If a robot's base drive runs away, this part ends the turn. It hangs from the turning frame and strikes a fixed lug on the base. All depths are from the frame's underside.

Requirements:
- Upward, the frame offers a 40 mm socket, 45 mm deep, and beyond it an M16 thread from 47 to 73 mm.
- Downward, the lug's top is at 50 mm, with its edge rounded by 4 mm. The sides that are struck lean out by 2° toward the lug's foot. Ribs on the base pass at 102 mm and must stay clear. At the base's front a bay, at least 116 mm wide, is open down to 228 mm.
- The stalled drive presses sideways with 47 kN. The part must not break off under that.
- A crash brings more. The part should then bend rather than pass the blow on to the iron castings, and be replaced from below with simple tools.
- 1,500 a year, protected against rust.

A part that must bend and not snap calls for soft, tough steel, so this is mild steel S235, turned from bar and painted below the frame. The socket leaves only 0.04 mm of play, too little for paint, so the upper end stays bare: the shank goes in greased, and the thread with thread lock.

The full 40 mm section runs 45 mm up into the socket, so the bending load goes into the socket wall and not into the thread. The M16 stub behind it only keeps the pin in. A 13 mm undercut ends its thread.

Below the frame the pin reaches 85 mm. That overlaps the lug by 35 mm and clears the ribs by 17 mm. The lug's sides lean, so they first touch the pin near its tip, at 84 mm, and bend it by 2° at about 27 kN. After that the lug's top edge bears, at 54 mm. S235 bar over 40 mm thick yields at 215 MPa, so there the pin yields fully at 40³/6 × 215 / 54 = 42 kN. The stalled drive can thus bend it a little further, but doesn't break it: at 47 kN the yielded section carries 238 MPa, and S235 breaks at 360 or more. A crash goes into more bending. Shear at 47 kN is only 37 MPa.

A 10 mm cross hole near the lower end takes a bar for screwing the pin in and out. This is done with the pin over the bay at the base's front: it comes free only when its tip is down at 154 mm, and elsewhere the ribs and the base are in the way.

The part in build123d (millimetres):

```python
"""Stop pin. z = 0 lies on the frame's underside, and z points down."""

import math
from typing import NamedTuple
from build123d import *

LEAD = 0.8  # lead-in chamfer of bores and shaft ends
SLIDE = 0.04
X, Y, Z = Vector(1, 0, 0), Vector(0, 1, 0), Vector(0, 0, 1)


def spot(at, up, x=None):
    """A place on a face: its z points out of the work."""
    return Plane(Vector(at), x or (Y if abs(up.X) > 0.9 else X), up).location


def joined(arcs):
    """A face bounded by arcs (start, middle, end) and the lines between them."""
    edges = []
    for (a, mid, b), following in zip(arcs, arcs[1:] + arcs[:1]):
        if (a - b).length > 1e-6:
            edges.append(Edge.make_three_point_arc(a, mid, b))
        if (b - following[0]).length > 1e-6:
            edges.append(Edge.make_line(b, following[0]))
    return Face(Wire(edges))


def outline(corners, inset=0.0):
    """A polygon of corners (x, y) or (x, y, radius), moved in by inset."""
    points = [Vector(*c[:2]) for c in corners]
    hand = math.copysign(1, sum(a.cross(b).Z for a, b in zip(points, points[1:] + points[:1])))
    arcs = []
    for k, p in enumerate(points):
        u, v = (p - points[k - 1]).normalized(), (points[(k + 1) % len(points)] - p).normalized()
        turn = math.atan2(u.cross(v).Z, u.dot(v))
        inward = (Z.cross(u) + Z.cross(v)).normalized() * hand
        p = p + inward * (inset / math.cos(turn / 2))
        side = math.copysign(1, turn * hand)
        r = max(corners[k][2] - inset * side, 1.5) if len(corners[k]) > 2 else 0
        leg = r * math.tan(abs(turn) / 2)
        arcs.append((p - u * leg, p + inward * (side * r * (1 / math.cos(turn / 2) - 1)), p + v * leg))
    return joined(arcs)


def spun(corners, at=Location()):
    """A profile of corners (r, z) or (r, z, radius), revolved about the z of a place."""
    return at * Solid.revolve(Plane.XZ * outline(corners), 360, Axis.Z)


def cut(*tools):
    add(list(tools), mode=Mode.SUBTRACT)


class Drilled(NamedTuple):
    """A drilled hole, perhaps tapped, reamed or countersunk; depth is that of the full diameter."""

    at: Location
    d: float
    depth: float
    tap: float = 0
    thread: float = 0
    pitch: float = 0
    ream: bool = False
    sink: float = 0

    def solid(self):
        r, mouth = self.d / 2, (self.tap or self.d) / 2
        top = [(self.sink / 2, 0), (mouth, mouth - self.sink / 2)] if self.sink else [(mouth, 0)]
        thread = [(mouth, -self.thread), (r, -self.thread)] if self.tap else []
        return spun([(0, 0), *top, *thread, (r, -self.depth), (0, -self.depth - 0.3 * self.d)], self.at)


def machine(*features):
    for group in features:
        cut(*[f.solid() for f in group])


class Turned(NamedTuple):
    """A round piece about z: its outside and its bore as corners (diameter, z), both with rising z."""

    outside: list
    inside: list = []

    def solid(self):
        (_, z0), (_, z1) = self.outside[0], self.outside[-1]
        return spun([(d / 2, z) for d, z in self.outside + (self.inside or [(0, z0), (0, z1)])[::-1]])


def steps(start, *lands, lead=LEAD):
    """Corners of a stepped outside: lands (diameter, the z at which it ends), both ends chamfered."""
    corners = []
    for d, end in lands:
        corners += [(d, start), (d, end)]
        start = end
    (d0, z0), (d1, z1) = corners[0], corners[-1]
    return [(d0 - 2 * lead, z0), (d0, z0 + abs(lead)), *corners[1:-1], (d1, z1 - abs(lead)), (d1 - 2 * lead, z1)]


STOP_PIN_D = 40
STOP_PIN_SOCKET = 45
STOP_PIN_STUB = 24


def make_turned(shape, *features):
    with BuildPart() as piece:
        add(shape.solid())
        machine(*features)
    return piece.part


STOP_PIN_TIP = -STOP_PIN_SOCKET - STOP_PIN_STUB
STOP_PIN = Turned([(13, STOP_PIN_TIP), (16, STOP_PIN_TIP + 1.5), (16, -STOP_PIN_SOCKET - 4), (13, -STOP_PIN_SOCKET - 4), (13, -STOP_PIN_SOCKET), *steps(-STOP_PIN_SOCKET, (STOP_PIN_D - SLIDE, 85))])
STOP_PIN_HOLES = [Drilled(spot((STOP_PIN_D / 2, 0, 72), X), 10, 42)]

result = make_turned(STOP_PIN, STOP_PIN_HOLES)
```
